The power connector of an IP65 servo motor stands on top of the housing and needs a base with room for wiring. Zero is the housing's top surface, at the connector's centre.

Below: a flat band 36 wide. In it is a bare recess, 26.7 across and 0.5 deep, with M3 threads 9.5 to either side, an M4 earth thread 8.8 forward and a 10 mm lead hole 3 rearward. A 1.5 mm gasket lies on the band and should be squeezed to 1.2.

Above: the connector has a 32 square flange, a 22 mm tail, solder cups reaching 8 below the flange, and four M2.5 screws 26 apart. Its 2 mm gasket has 5.2 holes at the screws and wants 15 % squeeze.

Inside, the earth screw with tag and washer stands 5.2 high, and the tag's upturned tail 8.5. Three 2 mm leads must turn into the lead hole, which a rubber grommet lines; its flange, 12.4 across and 1 high, lies on the base's floor. The connector's shell earths through this part. Its seat may be up to 30 high. Yearly: 20,000.

The base must conduct, seal at both faces and hold threads, so it is die-cast in A380. The foot is faced, then the top, floor and holes are cut in one set-up.

It is 35 square to carry the flange and stay on the flat band, and 20 high with a round room 27 to 28 across. Above the floor, 5.5 mm remain between the earth screw's head and the solder cups, where the leads turn. The tag's tail stands beside the cups and ends 2.2 below them.

A foot 26.5 across stands 1.7 below the body and lands in the housing's recess. The screws therefore clamp metal on metal, the gasket is squeezed to 1.2, and the bare foot carries the earth.

On top, four bare bosses 5 across and 1.7 high stop the connector's flange. They set its gasket's squeeze to 15 % and earth the shell. The M2.5 threads are blind in the corners, so water can't follow them in.

The model, in FreeCAD:

```python
"""Pedestal. z = 0 is the underside of its body, 1.2 above the housing's top; x points to the motor's rear."""

import math

import FreeCAD as App
import Part
from FreeCAD import Vector

FRAME = 110
STOCK = 0.5  # left on cast faces that are machined
DRAFT, CORE_DRAFT = 1, 2  # degrees, outside and on cores
CLEAR = {2.2: 2.4, 2.5: 2.9, 3: 3.4, 4: 4.5, 5: 5.5}  # clearance holes
PITCH = {2.5: 0.45, 3: 0.5, 4: 0.7, 5: 0.8, 6: 1}
RECESS_DRAFT = 3
PEDESTAL, PEDESTAL_HIGH, PEDESTAL_CORNER = 35, 20, 2
PEDESTAL_ROOM, PEDESTAL_FLOOR, PEDESTAL_SCREWS, PEDESTAL_FOOT_D = 27, 3, 19, 26.5
FOOT_SUNK = 0.5
FLOOR_FACED_D = 26
LEAD_HOLE_D = 10
LEAD_HOLE_OFF = 3
EARTH_OFF = -8.8
GASKET_SQUEEZED = 1.2
PLATE_HOLES = 26
PLATE_THREAD_DEEP = 5.7  # blind, so that no water passes the gasket
STOP_D = 5
STOP_HIGH = 1.7

UP, DOWN = Vector(0, 0, 1), Vector(0, 0, -1)


def polar(radius, angle):
    return radius * math.cos(math.radians(angle)), radius * math.sin(math.radians(angle))


def circle_of(diameter, count, start=0):
    return [polar(diameter / 2, start + 360 * k / count) for k in range(count)]


def slope(height, angle=DRAFT):
    return height * math.tan(math.radians(angle))


def rounded_square(side, corner, z):
    c = side / 2 - corner
    arcs = [
        Part.makeCircle(corner, Vector(x * c, y * c, z), UP, 90 * k, 90 * k + 90)
        for k, (x, y) in enumerate(((1, 1), (-1, 1), (-1, -1), (1, -1)))
    ]
    edges = []
    for k, arc in enumerate(arcs):
        edges += [Part.makeLine(arcs[k - 1].Vertexes[-1].Point, arc.Vertexes[0].Point), arc]
    return Part.Wire(edges)


def pin(diameter, start, end, angle):
    """A core pin or a boss: of that diameter at z = start, and thinner toward z = end."""
    high = abs(end - start)
    return Part.makeCone(
        diameter / 2, diameter / 2 - slope(high, angle), high, Vector(0, 0, start), UP if end > start else DOWN
    )


def bored(diameter, start, end):
    return Part.makeCylinder(diameter / 2, end - start, Vector(0, 0, start))


def drilled_depth(thread, deep):
    return deep + 2.5 * PITCH[thread]


def tapped(thread, deep):
    """A blind tapped hole from z = 0 down: the thread, the drilled run-out and the drill's point."""
    core, floor = (thread - PITCH[thread]) / 2, -drilled_depth(thread, deep)
    point = Part.makeCone(core, 0, slope(core, 20), Vector(0, 0, floor), DOWN)
    return bored(thread, -deep, 0).multiFuse([bored(2 * core, floor, -deep), point])


def pocket(diameter, top, deep, draft, corner):
    """What a core leaves: the mouth at z = top, drawn in downward with draft and a rounded floor."""
    room = pin(diameter, top, top - deep, draft)
    floor_edges = [e for e in room.Edges if e.BoundBox.ZMax < top - deep + 0.01]
    return room.makeFillet(corner, floor_edges)


PLATE_SCREWS = [(x * PLATE_HOLES / 2, y * PLATE_HOLES / 2) for x, y in ((1, 1), (-1, 1), (-1, -1), (1, -1))]
PEDESTAL_HOLES = circle_of(PEDESTAL_SCREWS, 2, 90)


def cast_stops():
    """The four bosses under a receptacle's flange, as cast; z = 0 is the finished seat."""
    stop = pin(STOP_D + 2 * STOCK, 0, STOP_HIGH + STOCK, 5)
    return [stop.translated(Vector(x, y, 0)) for x, y in PLATE_SCREWS]


def seat_cut():
    """What mill and tap take from a receptacle's seat: all above it but the bosses, and the threads in these."""
    cut = Part.makeBox(FRAME, FRAME, 5, Vector(-FRAME / 2, -FRAME / 2, 0))
    stop = bored(STOP_D, 0, STOP_HIGH)
    thread = tapped(2.5, PLATE_THREAD_DEEP)
    for x, y in PLATE_SCREWS:
        cut = cut.cut(stop.translated(Vector(x, y, 0)))
    return cut.multiFuse([thread.translated(Vector(x, y, STOP_HIGH)) for x, y in PLATE_SCREWS])


FLOOR_HOLES = [((EARTH_OFF, 0), CLEAR[4]), *((spot, CLEAR[3]) for spot in PEDESTAL_HOLES)]
FOOT_END = -GASKET_SQUEEZED - FOOT_SUNK


def pedestal_casting():
    top = PEDESTAL_HIGH + STOCK
    drawn_in = slope(top)
    casting = Part.makeLoft(
        [
            rounded_square(PEDESTAL - 2 * drawn_in, PEDESTAL_CORNER - drawn_in, 0),
            rounded_square(PEDESTAL, PEDESTAL_CORNER, top),
        ],
        True,
        True,
    )
    mouth = PEDESTAL_ROOM + 2 * slope(top, CORE_DRAFT)
    casting = casting.cut(pocket(mouth, top, PEDESTAL_HIGH - PEDESTAL_FLOOR, CORE_DRAFT, 0.8))
    casting = casting.fuse(pin(PEDESTAL_FOOT_D, 0, FOOT_END - STOCK, RECESS_DRAFT))  # the foot lands in the housing's recess, so that the screws clamp metal
    lead_hole = pin(LEAD_HOLE_D + 0.5, PEDESTAL_FLOOR + STOCK, FOOT_END - STOCK, RECESS_DRAFT)
    casting = casting.cut(lead_hole.translated(Vector(LEAD_HOLE_OFF, 0, 0)))
    casting = casting.multiFuse([stop.translated(Vector(0, 0, PEDESTAL_HIGH)) for stop in cast_stops()])
    return casting.removeSplitter()


pedestal = pedestal_casting()
pedestal = pedestal.cut(Part.makeBox(FRAME, FRAME, 5, Vector(-FRAME / 2, -FRAME / 2, FOOT_END - 5)))
pedestal = pedestal.cut(bored(FLOOR_FACED_D, PEDESTAL_FLOOR, PEDESTAL_HIGH))
for (x, y), diameter in FLOOR_HOLES:
    pedestal = pedestal.cut(bored(diameter, FOOT_END, PEDESTAL_FLOOR).translated(Vector(x, y, 0)))
pedestal = pedestal.cut(seat_cut().translated(Vector(0, 0, PEDESTAL_HIGH)))

result = pedestal.removeSplitter()
Part.show(result)
```
